This piece closes the upper part of a gap in the left prong of a felling head's housing, and ties the prong's tip to the deck. Heights are from the ground line.

The deck's underside is at 303 mm. The gap runs straight for 205 mm, from the end of an upright side wall to the back of the throat wall near the prong's tip. Both walls reach the deck, and all three neighbours can be welded.

The saw's shot guard must slide out forward through the lower part of the gap. Over the first 90 mm from the side wall it stands 140 mm high, 145 over its screws; beyond that it is 112 mm high, and it ends 174 mm from the side wall. Leave at least 40 mm above it for hand and spanner. The piece sees knocks from stems and stumps, but no steady load. We build 60 heads a year.

A flat upright plate fills the line between the two walls, so no fold is needed. It is laser-cut from 7.94 mm S355 and welded to the deck and to both walls.

Only the lower edge is free to shape. The guard is tallest beside the side wall, so there the plate hangs just 81 mm, to a height of 222 mm. Where the guard drops to 112 mm the plate can come lower. It ends 163 mm deep, at 140 mm, which gives a long weld to the throat wall at the prong's tip, where the knocks arrive.

The edge slopes gently over the first 70% of the length and then more steeply, with a 150 mm radius between, so that there is no notch at the change. Where the tall part of the guard ends, the edge is at about 206 mm, 66 mm above it. Where the low part ends, the edge is at about 168 mm, 56 mm above it; the lowest stretch of the edge lies past the guard.

The model, in FreeCAD:

```python
"""Brow plate, drawn flat: x runs from the side wall to the prong's tip, y up from the deck's underside (303 mm over the ground line), z through the thickness."""

import math

import FreeCAD as App
import Part
from FreeCAD import Vector

T8 = 7.94
T10 = 9.53
T16 = 15.88
SEAM = 0.1  # root gap where a cut edge meets a curved or folded face


def polar(r, angle, about=(0, 0)):
    return about[0] + r * math.cos(math.radians(angle)), about[1] + r * math.sin(math.radians(angle))


def heading(a, b):
    return math.degrees(math.atan2(b[1] - a[1], b[0] - a[0]))


DECK_TOP = 319
DECK_Z = DECK_TOP - T16
V_APEX, V_ANGLE = -105, 15.5  # the shallow V that the trunk lies in


def vee(x):
    return x, V_APEX - abs(x) * math.tan(math.radians(V_ANGLE))


THROAT = [(-268, -432), vee(-102), vee(0), vee(102), (235, -268)]
POST = (-508, -118)
POST_D = 69.85
SIDE_WALL = [polar(POST_D / 2 + SEAM, -64, POST), (-428, -278)]
PRONG_WAY = heading(*THROAT[:2])
BROW_ROOT, BROW_TIP = polar(1.8, -50, SIDE_WALL[1]), polar(T10, PRONG_WAY + 90, polar(28, PRONG_WAY, THROAT[0]))
BROW_WAY = heading(BROW_ROOT, BROW_TIP)
BROW = [BROW_ROOT, polar(-SEAM - T8 / 2 / abs(math.tan(math.radians(PRONG_WAY - BROW_WAY))), BROW_WAY, BROW_TIP)]
BROW_Z = (222, 196, 140)  # its lower edge, over the opening beside the left prong's tip

length, (near, middle, far) = math.dist(*BROW), (z - DECK_Z for z in BROW_Z)

corners = [(0, near), (0.7 * length, middle), (length, far), (length, 0), (0, 0)]
outline = Part.makePolygon([Vector(x, y, 0) for x, y in corners + corners[:1]])
plate = Part.Face(outline).extrude(Vector(0, 0, T8))

bend = Vector(0.7 * length, middle, T8 / 2)
result = plate.makeFillet(150, [e for e in plate.Edges if e.CenterOfMass.distanceToPoint(bend) < 0.01])
Part.show(result)
```
